A drain tube inside a chemical cabinet has to be joined, through the floor, to the site's waste pipe. The floor is 10 mm thick, tilted 1.5°, with a 36 mm hole. The tube is 19.05 mm outside and vertical, and ends 9.5 mm above the floor's top face; it may stand up to 2 mm off the hole's middle. The fitting comes up from below and is sealed to the floor by a flat gasket (32 × 50 mm, 1.6 mm when pressed) and to the tube by an 18 × 2.5 mm O-ring. An M32 × 1.5 back nut, 7 mm high, holds it from above. The site fuses a 21.3 mm polypropylene pipe into its lower end. Waste acid or base drains freely at up to 40 °C. One per cabinet, 40 a year.

The tube's place is given and the floor is tilted, so the fitting has to adapt. A 32 mm shank in the 36 mm hole shifts 2 mm each way before the nut is tightened, and the 50 mm flange still covers the hole's edge by 5 mm at the worst.

The site's pipe is fused in, which settles polypropylene. It is turned from rod, with a 32 mm hexagon milled at the foot to hold it while the nut turns. The fusion socket is 16 mm deep and tapers from 20.8 mm at the mouth to 20.6 mm at the bottom, which is 0.54 to 0.74 mm under the 21.34 mm pipe. A straight socket only 0.1 mm under the pipe would be too wide: the pipe's own tolerance is about as much, so the melt might not be pressed together and the joint could leak.

The tube passes a 19.5 mm land that is only 10 mm long: at 1.5° it leans 0.26 mm there, within 0.45 mm of play. Below the land the bore opens to 21 mm. The O-ring's groove is 23 mm across, which squeezes the ring by about a fifth. A 16 mm way leads down from there.

The part in CadQuery (millimetres):

```python
"""Waste boss. A bulkhead fitting that is pushed up over the waste tube, and clamped to the floor where that puts it. z = 0 is the floor's underside, and z runs up, square to the floor."""

import cadquery as cq

PIPE_MOUTH, PIPE_BOTTOM, PIPE_SOCKET_L = 20.8, 20.6, 16  # tapered fusion socket for 1/2 inch PP pipe, 21.34 outside
WASTE_THREAD = 32
WASTE_GASKET = (WASTE_THREAD, 50, 2)
WASTE_GASKET_FITTED = 1.6
WASTE_AF = 32
WASTE_FOOT_Z = -22
WASTE_FLANGE_Z = -7
WASTE_SEAL_Z = 26
WASTE_TOP = 32
WASTE_WAY, WASTE_LAND, WASTE_SOCKET, WASTE_SOCKET_ZS = 16, 19.5, 21, (14, 22)  # the tube can lean in the short land
WASTE_RING = (18, 2.5)
WASTE_GROOVE_D = WASTE_RING[0] + 2 * WASTE_RING[1]  # seal of the waste tube
WASTE_GROOVE = [WASTE_SEAL_Z + s * 0.7 * WASTE_RING[1] for s in (-1, 1)]


def half_section(*points):
    """A closed outline of radii and heights, to be revolved about z."""
    return cq.Workplane("XZ").polyline(points).close()


def hexagon(across_flats, bottom, top):
    return (
        cq.Workplane("XY")
        .workplane(offset=bottom)
        .polygon(6, across_flats, circumscribed=True)
        .extrude(top - bottom)
        .rotate((0, 0, 0), (0, 0, 1), 30)
    )


r, flange, land, groove, socket = WASTE_THREAD / 2, WASTE_GASKET[1] / 2, WASTE_LAND / 2, WASTE_GROOVE_D / 2, WASTE_SOCKET / 2
(low, high), (step, neck) = WASTE_GROOVE, WASTE_SOCKET_ZS
boss = (
    half_section((0, WASTE_FLANGE_Z), (flange, WASTE_FLANGE_Z), (flange, -WASTE_GASKET_FITTED), (r, -WASTE_GASKET_FITTED),
                 (r, WASTE_TOP), (land, WASTE_TOP), (land, high), (groove, high), (groove, low), (land, low), (land, neck),
                 (socket, neck), (socket, step), (0, step))
    .revolve(360, (0, 0, 0), (0, 1, 0))
    .faces(">Z").edges().chamfer(1)
    .union(hexagon(WASTE_AF, WASTE_FOOT_Z, WASTE_FLANGE_Z))
    .faces("<Z").workplane()
    .hole(WASTE_WAY)
    .cut(half_section((0, WASTE_FOOT_Z), (PIPE_MOUTH / 2, WASTE_FOOT_Z), (PIPE_BOTTOM / 2, WASTE_FOOT_Z + PIPE_SOCKET_L),
                      (0, WASTE_FOOT_Z + PIPE_SOCKET_L))
         .revolve(360, (0, 0, 0), (0, 1, 0)))  # the site's waste line
)

result = boss
```
